- Output side of the slip clutch in a toy robot's folding gearbox: it takes torque from a sprung ring and hands it to a gear.
- Datum: the ring's flat face, x away from the ring.
- The ring has six dogs, 0.8 mm high, between 5.2 and 8.4 mm diameter. Their flanks lean 55° from the axis, and 20 N presses them home.
- Driven wheel: 38 teeth, module 0.5, 20°, profile shift -0.4, 12 mm away, from x = 2.6 to 9.0.
- A 2 mm shaft, knurled from x = 1.2 to 8.7, runs through. The pinion must hold on it against the spring.
- The housing begins at x = 9.2.
- The clutch slips at about 66 N mm, at most 95 N mm, in both directions. Greased.
- 60,000 a year.

Torque should go straight from dogs to teeth, so both belong on one piece. At 95 N mm the gear teeth take 95 / 2.5 = 38 N, and the dogs have to slide under load without rounding off. I mould it in glass-filled PA6.

Centre distance and wheel call for 10 teeth, shifted out by 0.4 to avoid a weak root. They run from x = 2.2 to 9.0 and cover the whole wheel.

The dogs stand on a disc 8.7 mm across and 1.3 mm thick. Its back ends 0.4 mm before the wheel, whose teeth pass behind it. The six dogs copy the ring's flanks on both sides, so the clutch lets go alike in either direction. They are 0.8 mm high in a 0.9 mm gap: the flanks carry, and the tips stay clear.

The 1.98 mm bore grips the knurl over its full length. It only has to hold the spring's force, because the shaft carries no drive torque.

The part in CadQuery (millimetres):

```python
"""Clutch pinion. Pressed on the clutch shaft's knurl, which shuts in gear, spring and ring.
Here x runs toward the ring, whose flat face lies at x = -9.8."""

import math
import cadquery as cq


def polar(centre, radius, angle):
    return centre[0] + radius * math.cos(math.radians(angle)), centre[1] + radius * math.sin(math.radians(angle))


CORE_DRAFT = 0.7
MODULE = 0.5
PINION = 10
SHIFT = 0.4
BACKLASH = 0.12
LIGHT_GRIP = 0.02
SECOND_MESH = 153
CLUTCH_SHAFT = 2
THIRD_X = (-4.4, -12.4, -18.8)
DOGS, DOG_H, DOG_FLANK, DOG_D = 6, 0.9, 55, (5.2, 8.4)
DOG_DISC_X = (-12, -10.7)
CUP_D = (8.9, 11.7)


def turned(profile):
    """A solid of revolution about x from (diameter, level) points, closed on its axis."""
    rim = [(h, d / 2) for d, h in profile]
    outline = [(rim[0][0], 0), *rim, (rim[-1][0], 0)]
    return cq.Workplane("XY").polyline(outline).close().revolve(360, (0, 0, 0), (1, 0, 0))


def drafted(d, length, draft=CORE_DRAFT):
    return d + 2 * abs(length) * math.tan(math.radians(draft))


def gear(teeth, level, length, phase=0.0):
    """An involute pinion along x with a tooth at phase; it is shifted out and takes half the backlash."""
    pressure = math.radians(20)
    pitch = MODULE * teeth / 2
    base, root, tip = pitch * math.cos(pressure), pitch + MODULE * (SHIFT - 1.25), pitch + MODULE * (SHIFT + 0.8)
    thick = MODULE * (math.pi / 2 + 2 * SHIFT * math.tan(pressure)) - BACKLASH * 0.5

    def roll(r):
        a = math.acos(min(base / r, 1))
        return math.tan(a) - a

    def half(r):
        return math.degrees(thick / 2 / pitch + roll(pitch) - roll(r))

    radii = (root, (max(root, base) + tip) / 2, tip)
    outline = cq.Workplane("YZ", origin=(level, 0, 0)).moveTo(*polar((0, 0), root, phase - half(root)))
    for k in range(teeth):
        middle = phase + 360 * k / teeth
        rising, falling = ([polar((0, 0), r, middle + way * half(r)) for r in radii[::-way]] for way in (-1, 1))
        outline = outline.threePointArc(*rising[1:]).lineTo(*falling[0]).threePointArc(*falling[1:])
        if k < teeth - 1:
            outline = outline.lineTo(*polar((0, 0), root, middle + 360 / teeth - half(root)))
    return outline.close().extrude(length)


def dog(root, angle):
    """One of the clutch's face teeth. They bear on their flanks, which lean DOG_FLANK from the axis, and their tips stand clear."""
    def tooth(height):
        narrow = (height - DOG_H / 2) * math.tan(math.radians(DOG_FLANK))

        def side(r, hand):
            return polar(polar((0, 0), r, angle + hand * 90 / DOGS), narrow, angle + hand * (90 / DOGS - 90))

        inner, outer = DOG_D[0] / 2 - height * 0.25, DOG_D[1] / 2 - height * 0.5
        return [side(inner, -1), side(outer, -1), side(outer, 1), side(inner, 1)]

    height = DOG_H - 0.1
    return (
        cq.Workplane("YZ", origin=(root, 0, 0))
        .polyline(tooth(0)).close()
        .workplane(offset=height)
        .polyline(tooth(height)).close()
        .loft(ruled=True)
    )


start, (back, face) = THIRD_X[2], DOG_DISC_X
disc_d = CUP_D[0] - 0.2
bore_d = CLUTCH_SHAFT - LIGHT_GRIP

pinion = gear(PINION, start, back - start, phase=SECOND_MESH + 180)
pinion = pinion.union(turned([(drafted(disc_d, face - back), back), (disc_d, face)]))
for k in range(DOGS):
    pinion = pinion.union(dog(face, 180 / DOGS + 360 * k / DOGS))

# A through hole along x with a lead-in at the dogs
pinion = pinion.cut(turned([(bore_d + 0.9, face + 0.2), (bore_d, face - 0.25), (bore_d, start - 0.2)]))

result = pinion
```
